- The left eyebrow of a child-sized humanoid's head. It must give the face an expression that can be read across a room.
- It lies on the smooth, clear front of the skull. At brow height the forehead is nearly a half oval, 168 mm wide and 76 mm deep.
- Heights are from the ball under the head. The eye's centre is at 87 mm, 35 mm left of the middle, and the skull piece's lower edge rises to 113.5 mm above it.
- The brow should run from about 18 mm left of the middle to about 77 mm, measured straight across.
- The skull there is a 2.4 mm shell with no holes, and should stay so.
- Indoors, no load but handling. One a year.

An expression comes from the arch and from a change in thickness, so I set five ellipses along the forehead and draw one smooth body through them. The line climbs from 125 mm at the inner end to 131 mm above the outer half of the eye and falls back to 125 mm at the temple. The body is 14.4 mm high at its peak and only 3.4 mm at its ends. It stands out about 5 mm at the peak, enough to cast a shadow.

The back is cut to the skull's own curve with 0.15 mm left for glue. It then seats over its whole length, and the shell needs no holes. Powder-printed PA12 suits a single piece curved in two directions: it needs no supports, and its opaque white shows against the clear skull.

The part in CadQuery (millimetres):

```python
"""Left brow."""

import math
import cadquery as cq

UP = cq.Vector(0, 0, 1)
GLUE = 0.15
HEAD = [(-6, -12, 12, -54, -30, 2, -40), (3, -38, 38, -59, 0, (1.9, 2), -20), (28, -66, 66, -65, 42, (2, 2.2), -2), (58, -80, 80, -70, 74, (1.9, 2.2), 8), (86, -85, 85, -72, 90, (2, 2.3), 8),
        (112, -87, 87, -71, 95, (2, 2.3), 8), (146, -78, 78, -62, 84, (2, 2.2), 6), (171, -52, 52, -52, 54, (1.9, 2), -4), (185, -22, 22, -42, 14, (1.8, 1.8), -18), (190, -6, 6, -34, -14, 2, -26)]
BROW = [(-76, 125, 1.5), (-67, 127, 4), (-50, 131, 7), (-35, 129, 4.5), (-22, 125, 1.5)]  # angle, height, half height


def polar(r, angle, z, about):
    return cq.Vector(about[0] + r * math.cos(math.radians(angle)), about[1] + r * math.sin(math.radians(angle)), z)


def rim_point(row, t):
    z, x0, x1, y0, y1, front, back, mid = row
    c, s = math.cos(t), math.sin(t)
    power, high = (back, y1 - mid) if s > 0 else (front, y0 - mid)
    return cq.Vector((x0 + x1) / 2 + (x1 - x0) / 2 * math.copysign(abs(c) ** (2 / power), c), mid + high * (abs(s) ** (2 / power) if abs(s) > 1e-9 else 0), z)


def section(row):
    """The outline of one row, as two splines that meet on its widest line."""
    edges = []
    for half in (1, -1):
        fine = [rim_point(row, half * k * math.pi / 120) for k in range(121)]
        run = [0]
        for a, b in zip(fine, fine[1:]):
            run.append(run[-1] + (b - a).Length)
        points = [fine[0]]
        for k in range(1, 12):
            s = run[-1] * k / 12
            i = sum(r <= s for r in run) - 1
            points.append(fine[i] + (fine[i + 1] - fine[i]) * ((s - run[i]) / (run[i + 1] - run[i])))
        points.append(fine[-1])
        tangents = [cq.Vector(0, way * half * run[-1] / 12, 0) for way in (1, -1)]
        edges.append(cq.Edge.makeSpline(points, tangents, parameters=list(range(13)), scale=False))
    return cq.Wire.assembleEdges(edges)


def even(rows):
    """Rows at even steps, on curves that pass through the given ones and never overshoot them."""
    flat = [(*r[:5], *(r[5] if isinstance(r[5], tuple) else (r[5], r[5])), r[6]) for r in rows]
    steps = [math.hypot(b[0] - a[0], max(abs(v - u) for u, v in zip(a[1:5], b[1:5]))) for a, b in zip(flat, flat[1:])]
    rates = [[(v - u) / h for u, v in zip(a, b)] for a, b, h in zip(flat, flat[1:], steps)]
    slopes = [rates[0], *([2 * p * q / (p + q) if p * q > 0 else 0 for p, q in zip(a, b)] for a, b in zip(rates, rates[1:])), rates[-1]]
    out, count = [], min(max(round(sum(steps) / 11), 12), 26)
    for i in range(count):
        s, k = i * sum(steps) / (count - 1), 0
        while k < len(steps) - 1 and s > steps[k]:
            s, k = s - steps[k], k + 1
        t, h = s / steps[k], steps[k]
        out.append(tuple((1 + 2 * t) * (1 - t) ** 2 * a + t * (1 - t) ** 2 * h * p + t * t * (3 - 2 * t) * b + t * t * (t - 1) * h * q
                         for a, b, p, q in zip(flat[k], flat[k + 1], slopes[k], slopes[k + 1])))
    return out


def grown(rows, by):
    """The rows moved out (or in) along the skin's normal."""
    out = []
    for k, row in enumerate(rows):
        below, above = rows[max(k - 1, 0)], rows[min(k + 1, len(rows) - 1)]
        leans = [math.atan2((above[i] - below[i]) * (-1) ** i, above[0] - below[0]) for i in range(1, 5)]
        rise = -by * sum(map(math.sin, leans)) / 4
        new = (row[0] + rise, *(row[i] + (-1) ** i * (by + rise * math.sin(a)) / math.cos(a) for i, a in zip(range(1, 5), leans)), *row[5:])
        if min(new[2] - new[1], 2 * (new[4] - new[7]), 2 * (new[7] - new[3])) > 4 and (not out or new[0] > out[-1][0] + 0.5):
            out.append(new)
    return out


def on_skin(dense, z, angle):
    """The place on a skin at that height and angle: z is its normal, y points up."""

    def surface(z, angle):
        k = min(max(sum(r[0] <= z for r in dense) - 1, 0), len(dense) - 2)
        share = (z - dense[k][0]) / (dense[k + 1][0] - dense[k][0])
        _, x0, x1, y0, y1, front, back, mid = (a + (b - a) * share for a, b in zip(dense[k], dense[k + 1]))
        c, s = math.cos(math.radians(angle)), math.sin(math.radians(angle))
        power, high = (back, y1 - mid) if s > 0 else (front, mid - y0)
        return polar((abs(2 * c / (x1 - x0)) ** power + abs(s / high) ** power) ** (-1 / power), angle, z, ((x0 + x1) / 2, mid))

    normal = (surface(z, angle + 2) - surface(z, angle - 2)).cross(surface(z + 2, angle) - surface(z - 2, angle)).normalized()
    return cq.Plane(surface(z, angle), UP.cross(normal), normal)


def make_left_brow():
    dense = even(HEAD)
    spots = [(on_skin(dense, z, angle), half) for angle, z, half in BROW]
    brow = cq.Solid.makeLoft([cq.Wire.makeEllipse(half + 0.2, 1.6 + half / 2, p.origin, p.xDir, p.yDir) for p, half in spots])
    head = cq.Solid.makeLoft([section(row) for row in grown(dense, GLUE)])
    return cq.Workplane(obj=brow).cut(cq.Workplane(obj=head))


result = make_left_brow()
```
